- Purpose: stiffen the inner corner of an L-shaped wheel carrier on a field rover.
- The L is a horizontal plate with an upright plate below it, both aluminium, 15 mm thick and 120 mm wide. Both may be drilled to suit.
- The tyre runs inside the L: 330 mm across and 127 mm wide, its axle 203 mm below the horizontal plate and its middle 90 mm from the upright's face. Leave at least 15 mm for mud.
- The wheel's load and side forces close the corner with up to 75 N m, and can open it with about 30 N m.
- The wheel must come off with its upright for repair.
- Twelve a year, for wet, dirty work.

The corner is loaded mostly in closing, so a solid wedge that bears on both plates is the direct answer. Triangular bar of this size is not a stock section, so I cut the wedge from 50 mm square 6061-T6 bar: 44 mm sides, and 112 mm long, just short of the plates' width. Its sloping face passes the tyre's shoulder with about 27 mm to spare. The thin edges end in 2 mm lands.

Screws, not weld, let the upright come off. Each flank has two M6 threads, 14 mm deep and 16 mm from the corner. In opening, the corner turns about the upright's far edge, 31 mm from the screws: 30 N m / 0.031 m is about 1 kN on two screws. Closing asks more of them, for it would squeeze the wedge out of the corner. Each plate then turns about the wedge's thin edge, 28 mm from the screws: 75 N m / 0.028 m is up to 2.7 kN on two screws. One M6 screw of A2-70 yields at about 9 kN, so they hold.

The threads sit 20 mm from the middle in one flank and 34 mm in the other. In line, their core holes, 17 mm deep, would run into each other. Two faces of the square bar serve as the flanks. The sloping face can stay as sawn; the thin edges are milled back to their lands, and the holes drilled and tapped.

The part in OpenSCAD (millimetres):

```openscad
// Gusset. A prism along z; x lies along the carrier's top and y down its leg.

$fn = 96;

PITCH = [[3, 0.5], [4, 0.7], [5, 0.8], [6, 1], [8, 1.25]];
CORE = [[3, 2.5], [4, 3.3], [5, 4.2], [6, 5], [8, 6.8]];
GUSSET = 44;
GUSSET_L = 112;
GUSSET_LAND = 2;
GUSSET_HOLE_AT = 16;
GUSSET_TOP_Y = 20;
GUSSET_LEG_Y = 34;
eps = 0.01;

// A hole from the origin up along z, open at its mouth.
module drilled(d, depth) {
    translate([0, 0, -eps])
        cylinder(d = d, h = depth + eps);
}

// A blind thread, with its core hole three pitches deeper.
module tapped(d, depth) {
    drilled(d, depth);
    drilled(lookup(d, CORE), depth + 3 * lookup(d, PITCH));
}

difference() {
    linear_extrude(height = GUSSET_L, center = true)
        polygon([
            [0, 0],
            [GUSSET, 0],
            [GUSSET, GUSSET_LAND],
            [GUSSET_LAND, GUSSET],
            [0, GUSSET]
        ]);

    for (z = [-GUSSET_TOP_Y, GUSSET_TOP_Y])
        translate([GUSSET_HOLE_AT, 0, z])
            rotate([-90, 0, 0])
                tapped(6, 14);

    for (z = [-GUSSET_LEG_Y, GUSSET_LEG_Y])
        translate([0, GUSSET_HOLE_AT, z])
            rotate([0, 90, 0])
                tapped(6, 14);
}
```
